Three swinging frames carry the wheels of a coil vehicle, and each turns a few degrees on a fixed pin. This piece is the hub that is welded into the frame round that pin.

- Pin: 70 mm, held in two fork plates 240 apart.
- Two flanged bronze bushes run on it, each 80 outside and 60 deep with a 5 mm flange. They are pressed in from the ends, with 0.05 of interference.
- Frame plates: two of 25 mm, outer faces at the hub's ends; or two of 12 mm, outer faces 100 from the middle.
- The shallowest plate is 155 high, with the pin 80 above its lower edge.
- Load: 62 kN across the pin at worst.
- Same hub for all three frames; 36 a year.

The fork sets the length. Two bush flanges take 10 mm of the 240, and I leave 1 mm of play at each side, so the hub is 228 long.

It is turned from S355, which welds well to the frame plates. The bore is 80 mm for the bushes, with a 1 mm chamfer at each mouth to lead them in. Welding will pull it, so the bore is finished afterwards, in line from end to end. An outside diameter of 110 leaves a 15 mm wall, stiff enough for that and for the press fit. In the shallowest plate it still leaves 25 mm of steel below the hub and 20 above.

The bushes see 62,000/(2 x 60 x 70) = 7.4 MPa, which is light for bronze. In the thin-plated frame the hub stands 14 mm proud of each plate, room for a fillet all round.

The part in OpenSCAD (millimetres):

```openscad
// Pivot boss.

$fn = 96;

LEAD_IN = 1;  // chamfer at the mouth of a reamed hole

BOSS_D = 110;
BOSS_BORE = 80;
BOSS_L = 228;

// The half section of the boss, its bore chamfered at both mouths.
module boss_section() {
    polygon([
        [BOSS_BORE / 2 + LEAD_IN, -BOSS_L / 2],
        [BOSS_D / 2, -BOSS_L / 2],
        [BOSS_D / 2, BOSS_L / 2],
        [BOSS_BORE / 2 + LEAD_IN, BOSS_L / 2],
        [BOSS_BORE / 2, BOSS_L / 2 - LEAD_IN],
        [BOSS_BORE / 2, -BOSS_L / 2 + LEAD_IN]
    ]);
}

module pivot_boss() {
    rotate_extrude() boss_section();
}

pivot_boss();
```
